Job: close the front of a survey drone's pod, hold its airspeed probe and carry the hinge of the battery hatch. Measure y forward and z from the floor.

The pod's lower shell and the hatch above it, both 1.6 thick, end at about y 740. There the section is 136 wide, from z 323 to 463, and it splits at z 400. The hatch must lift away freely; the lower shell is fixed to your part.

The hatch weighs about 0.5 kg and opens 86.5 degrees on a steel pin 3 x 50 at y 765, z 408. Two curved arms, 6 wide with inner faces at x ±19, come in from behind and turn on the pin. They need free space inside.

The probe is a tube of 6 at z 400, pointing straight ahead. The tip of the nose is near y 802. Flight is at up to 120 km/h, in rain and frost.

Outside this is a plain round nose, inside it holds a hinge. Printing it from PA12 powder makes both in one piece, and it is painted afterwards.

The wall is 1.6, like the shells that it continues. A spigot reaches 10 behind the joint, inside belly and hatch, to line up the belly and give its bond some area. The spigot is bored out so that the hatch's arms can pass. The belly widens behind the joint: a straight spigot would leave a gap that grows from 0.2 to about 5 at its end, and a thin glue line would hold only at the front. So up to z 390 the spigot widens with the belly and leaves an even 0.1 for epoxy over the whole 10. Above that it is straight, which leaves room for the hatch's seal. The widened part can't pass the belly's end from the front, so the cone is lowered into the belly from above, while the hatch is off.

Between the arms stands a lug 37 wide, which leaves 0.5 to each. It grows out of the solid tip, so the hatch's load goes into thick material and not into the skin. The pin's hole is 3.1 wide. It runs through the lug and out through the right side, where the pin is pushed in; the left wall stays closed. The pin ends well inside the right wall and would leave the hole there open to rain, so this hole is filled with silicone, flush with the skin, once the cone is painted and the pin is bonded in the lug.

The last 18 of the nose are left solid round a 6.2 bore that keeps the probe straight.

The part in CadQuery (millimetres):

```python
"""Nose cone. y is measured as in the brief; z = 0 is the widest line, 400 above the floor."""

import math
import cadquery as cq

POD_Z = 400  # widest line, where belly and hatch meet
SIDES = (-1, 1)  # lower, upper
BOND = 0.1  # epoxy line
FIT = 0.2  # on a bonded tube in its hole
POD_WALL = 1.6
POD_DRAFT = 3  # both halves lean in from the widest line
REAR_Y = -313
COWL_Y = -185
CONE_Y = 740
NOSE_Y = 802
FLARE_TOP = 390  # the hatch's seal lies above
POD_ROWS = [(REAR_Y, 114, 307, 481, 3.2, 3.3), (-250, 125, 291, 492, 4.3, 3.4), (COWL_Y, 134, 277, 496, 5, 3.5), (-60, 143, 260, 502, 3.5, 3.6), (95, 146, 254, 511, 2.5, 3.6),
            (220, 146, 254, 529, 2.5, 3.6), (400, 142, 257, 550, 2.6, 3.6), (540, 127, 267, 540, 2.5, 3.5), (660, 101, 288, 502, 2.3, 3.3), (CONE_Y, 68, 323, 463, 2.2, 2.7),
            (783, 37, 358, 434, 2, 2.1), (NOSE_Y, 9, 391, 409, 2, 2)]
LID_PIVOT = (765, 408)
LID_PIN = 3
LID_PIN_L = 50
GOOSENECK_X = (19, 25)
PITOT_D = 6


def sin(a):
    return math.sin(math.radians(a))


def cos(a):
    return math.cos(math.radians(a))


def steps(a, b, count):
    return [a + (b - a) * k / count for k in range(count + 1)]


def curve(points, ways=None):
    return cq.Edge.makeSpline(points, ways, parameters=list(range(len(points))), scale=False)


def blend(rows, at):
    """The row at any station, on curves that pass through the given rows and never overshoot them."""
    k = min(max(sum(r[0] <= at for r in rows) - 1, 0), len(rows) - 2)
    rate = lambda j, i: (rows[j + 1][i] - rows[j][i]) / (rows[j + 1][0] - rows[j][0])

    def slope(j, i):
        p, q = rate(max(j - 1, 0), i), rate(min(j, len(rows) - 2), i)
        return 2 * p * q / (p + q) if p * q > 0 else 0

    h = rows[k + 1][0] - rows[k][0]
    t = (at - rows[k][0]) / h
    return [(1 + 2 * t) * (1 - t) ** 2 * rows[k][i] + t * (1 - t) ** 2 * h * slope(k, i) + t * t * (3 - 2 * t) * rows[k + 1][i] + t * t * (t - 1) * h * slope(k + 1, i)
            for i in range(1, len(rows[0]))]


def hull_point(rows, y, angle, inset=0.0):
    """The point at that angle round the section, so far inside the surface."""
    def at(y, angle):
        half, bottom, top, above, below = blend(rows, y)
        n, high = (above, top) if sin(angle) >= 0 else (below, -bottom)
        r = (abs(cos(angle)) ** n + abs(sin(angle)) ** n) ** (-1 / n)
        z = high * r * sin(angle)
        return cq.Vector((half - abs(z) * sin(POD_DRAFT)) * r * cos(angle), y, z)

    point = at(y, angle)
    if not inset:
        return point
    normal = (at(y + 0.5, angle) - at(y - 0.5, angle)).cross(at(y, angle + 0.01) - at(y, angle - 0.01)).normalized()
    across = cq.Vector(normal.x, 0, normal.z)
    return point - across * (inset / across.dot(across))


def hull_edge(rows, y, side, inset):
    """The upper (1) or lower (-1) half of a section, from +x to -x."""
    row = [hull_point(rows, y, side * angle, inset) for angle in steps(0, 180, 24)]
    for k in (0, -1):
        row[k] = cq.Vector(row[k].x, y, 0)
    rise = row[1].z - row[0].z
    lean = -abs(rise) * sin(POD_DRAFT)
    return curve(row, [cq.Vector(lean, 0, rise), cq.Vector(lean, 0, -rise)])


def section(rows, y, inset=0.0):
    return cq.Wire.assembleEdges([hull_edge(rows, y, side, inset) for side in SIDES])


def hull(rows, stations, inset=0.0):
    return cq.Workplane(obj=cq.Solid.makeLoft([section(rows, y, inset) for y in stations]))


def plug(rows, y, inset, length):
    """A straight plug with the section at y, from 1 ahead of it towards the rear."""
    outline = section(rows, y, inset).translate(cq.Vector(0, 1, 0))
    return cq.Workplane(obj=cq.Solid.extrudeLinear(outline, [], cq.Vector(0, -length, 0)))


POD_SHAPE = [(y, half, bottom - POD_Z, top - POD_Z, *full) for y, half, bottom, top, *full in POD_ROWS]

cone = hull(POD_SHAPE, [CONE_Y + (NOSE_Y - CONE_Y) * sin(a) / sin(70) for a in steps(0, 70, 7)])
cone = cone.union(plug(POD_SHAPE, CONE_Y, POD_WALL + 2 * BOND, 11))  # spigot inside belly and hatch

# below the seal the spigot widens with the belly
below_seal = cq.Workplane("XY", origin=(0, CONE_Y, -100)).box(200, 40, 100 + FLARE_TOP - POD_Z, centered=(True, True, False))
flare = hull(POD_SHAPE, steps(CONE_Y - 10, CONE_Y + 1, 2), POD_WALL + BOND).intersect(below_seal)
cone = cone.union(flare)

cone = cone.cut(hull(POD_SHAPE, steps(CONE_Y + 2, NOSE_Y - 18, 5), POD_WALL))
cone = cone.cut(plug(POD_SHAPE, CONE_Y + 3, 2 * POD_WALL, 16))

# lug for the hatch's hinge
y, z = LID_PIVOT[0], LID_PIVOT[1] - POD_Z
lug = cq.Workplane("XY", origin=(0, y - 5, z - 4.5)).box(2 * GOOSENECK_X[0] - 1, NOSE_Y - 17 - (y - 5), 9.5, centered=(True, False, False))
cone = cone.union(lug)

# out through the right skin, where silicone closes it once the pin is in
cone = cone.cut(cq.Workplane("YZ", origin=(-LID_PIN_L / 2, y, z)).circle((LID_PIN + BOND) / 2).extrude(2 * LID_PIN_L))
cone = cone.cut(cq.Workplane("XZ", origin=(0, NOSE_Y, 0)).circle((PITOT_D + FIT) / 2).extrude(30))

result = cone
```
